In a servo motor's stator, enamelled wire must not touch the punched edges of the iron. This part lines one slot.
- Slot, measured from the motor axis: 6.8 mm wide at radius 57.2 mm, widening to 9.65 mm at radius 73.5 mm, with 2 mm corners at the outer end. The iron is 300 mm long.
- A separate wedge closes the slot at radius 57.2 mm after winding.
- The wires turn sideways 5 mm beyond each end of the iron.
- 55 wires of 1.18 mm are pressed in by hand, then impregnated with resin.
- 300 V supply; the winding's thermal switch opens at 145 °C.
- 72,000 a year.

A flat strip, folded, is the cheapest lining for a slot that is straight from end to end. It is cut from polyester film faced on both sides with aramid paper, on a steel-rule die, and folded hot over a form into a U that follows the slot's sides and rounded corners. The open side faces the wedge, so the wires can be laid in.

The faced film is 0.25 mm thick in all, which stands up to the punched edges and takes only about 8% of the slot. It lies 0.02 mm clear of the iron. At 306 mm long it stands out 3 mm at each end, so the wires leave the iron over film and not over a sharp edge, and 2 mm remain before they turn.

Heat decides the material. Plain polyester film would cost less, but it ages quickly above about 130 °C, 15 °C short of the switch's 145 °C, so a hot winding could spoil it without opening the switch. The aramid-faced film is bonded for class F (155 °C), 10 °C above the switch's setting.

The model, in build123d:

```python
"""Slot liner."""

import math
from build123d import *

STACK_L = 300
SLOTS = 36
TOOTH_W = 3.2
SLOT_IN = 56.2
SLOT_OUT = 73.5
SLOT_R = 2
SLOT_ANGLE = 360 / SLOTS
LINER_T = 0.25  # polyester film with aramid paper on both sides, class F
LINER_OUT = 3
WEDGE_T = 1


def rounded(corners):
    """A face from corners (x, y) and (x, y, radius)."""
    with BuildSketch() as sketch:
        Polygon(*[c[:2] for c in corners], align=None)
        for x, y, radius in (c for c in corners if len(c) == 3):
            fillet(sketch.vertices().sort_by_distance((x, y, 0))[0], radius)
    return sketch.sketch


def slot_half_width(r, inset=0):
    half = math.radians(SLOT_ANGLE / 2)
    return r * math.tan(half) - (TOOTH_W / 2 + inset) / math.cos(half)


def both_sides(corners):
    return [(x, -y, *rest) for x, y, *rest in corners] + corners[::-1]


WEDGE_OUT, LINER_PLAY = SLOT_IN + WEDGE_T, 0.02
LINER_L = STACK_L + 2 * LINER_OUT


def lined_slot(inset, start=WEDGE_OUT):
    return rounded(both_sides([(start, slot_half_width(start, inset)), (SLOT_OUT - inset, slot_half_width(SLOT_OUT - inset, inset), SLOT_R - inset)]))


with BuildPart() as liner:
    extrude(lined_slot(LINER_PLAY), LINER_L)
    extrude(lined_slot(LINER_PLAY + LINER_T, SLOT_IN), LINER_L, mode=Mode.SUBTRACT)

result = liner.part
```
